- Task: hold the top of a robot car's head between its two arms.
- Datum: the beam's middle, with x along it and z toward the head.
- Swivels: one pin at each of x = ±32 mm, entering from the rear; the swivels' faces are at z = −4.1.
- Head: one pin at each of x = ±16 mm, leaving from the front. A thin board with two ears is pressed onto these, its middle at z = 7.25.
- Pins are 4.8 mm, parallel to z, with a 5.9 mm collar that stands 0.7 mm into the beam and a 5.3 mm lip that ends 7.9 mm from the meeting plane.
- The arms' inner faces stand at x = ±36.1.
- A child may lift the whole car by the beam's middle: 1.4 N.
- It is reused in other models on an 8 mm grid.
- Indoors, 20,000 a year.

Four pins in one line call for a straight beam. I fill the line with nine holes at 8 mm, so it stays useful in other models. At 71.4 mm long it clears each arm by 0.4 mm.

Lifted in the middle, the beam bends with 1.4 × 64 / 4 = 22 N mm. At the centre hole, counting only the 6.2 mm between the recesses, the section modulus is about 16 mm³ and the stress 1.4 MPa. ABS carries that easily, and injection moulding repeats the hole size that the pins need.

Every hole has a collar recess at both mouths, since pins enter from both faces. Pockets 6 mm deep come from the two faces on opposite sides of the middle line and change sides from one gap to the next. They thin the beam and leave a zigzag wall that ties its two sides together. Holes and pockets all open along z, so the mould needs no slides.

CAD program (CadQuery, mm):

```python
"""Cross beam."""

from math import radians, tan
import cadquery as cq

PITCH = 8.0
BEAM_W, BEAM_T = 7.4, 7.8
HOLE_D, RECESS_D, RECESS_FLOOR_D, RECESS_H = 4.85, 6.2, 6.0, 0.8
POCKET_W = 5.2  # leaves a wall of 1.1 beside each pocket
DEEP_RING_D, DEEP_H, WAIST = 6.7, 6.0, 0.7
LEAD_IN, EDGE_R = 0.2, 0.25
DRAFT = 0.6
SLOPE = tan(radians(DRAFT))


def zigzag(xs, inner):
    """Between holes along x, a field on each side in turn, drawn on the top face."""
    spots = [(x + PITCH / 2, (-1) ** k * (POCKET_W / 2 + inner) / 2) for k, x in enumerate(xs[:-1])]
    return (
        cq.Workplane("XY", origin=(0, 0, BEAM_T / 2))
        .pushPoints(spots)
        .rect(PITCH * 0.7, POCKET_W / 2 - inner)
    )


def brick_body(length):
    """Drafted both ways from the middle of its thickness, with the edges of both faces blended."""
    return (
        cq.Workplane("XY")
        .slot2D(length, BEAM_W)
        .extrude(BEAM_T / 2, both=True, taper=DRAFT)
        .faces("<Z or >Z")
        .edges()
        .fillet(EDGE_R)
    )


def pin_hole():
    """Brick pin hole: a drafted bore with a lead-in, and a recess for the pin's collar or lip at both mouths."""
    top, floor, r = BEAM_T / 2, BEAM_T / 2 - RECESS_H, HOLE_D / 2
    bore = r + (floor - LEAD_IN) * SLOPE
    mouth = [(bore, floor - LEAD_IN), (bore + LEAD_IN, floor), (RECESS_FLOOR_D / 2, floor), (RECESS_D / 2, top), (RECESS_D / 2, top + 0.1), (0, top + 0.1)]
    far = [*[(x, -z) for x, z in reversed(mouth)], (r, 0)]
    return cq.Workplane("XZ").polyline([*far, *mouth]).close().revolve(360, (0, 0, 0), (0, 1, 0))


def row(count):
    return [(k - (count - 1) / 2) * PITCH for k in range(count)]


holes = [(x, 0) for x in row(9)]
beam = brick_body(holes[-1][0] - holes[0][0] + BEAM_W)

hole = pin_hole()
for x, y in holes:
    beam = beam.cut(hole.translate((x, y, 0)))

# Deep pockets from each face in turn, in a shallow field that links the recesses
fields = zigzag(row(9), -WAIST).extrude(-RECESS_H)
rings = (
    cq.Workplane("XY", origin=(0, 0, BEAM_T / 2))
    .pushPoints(holes)
    .circle(DEEP_RING_D / 2)
    .extrude(-DEEP_H, taper=-DRAFT)
)
pockets = zigzag(row(9), WAIST).extrude(-DEEP_H, taper=DRAFT).cut(rings)
for angle in (0, 180):
    for tool in (fields, pockets):
        beam = beam.cut(tool.rotate((0, 0, 0), (1, 0, 0), angle))

result = beam
```
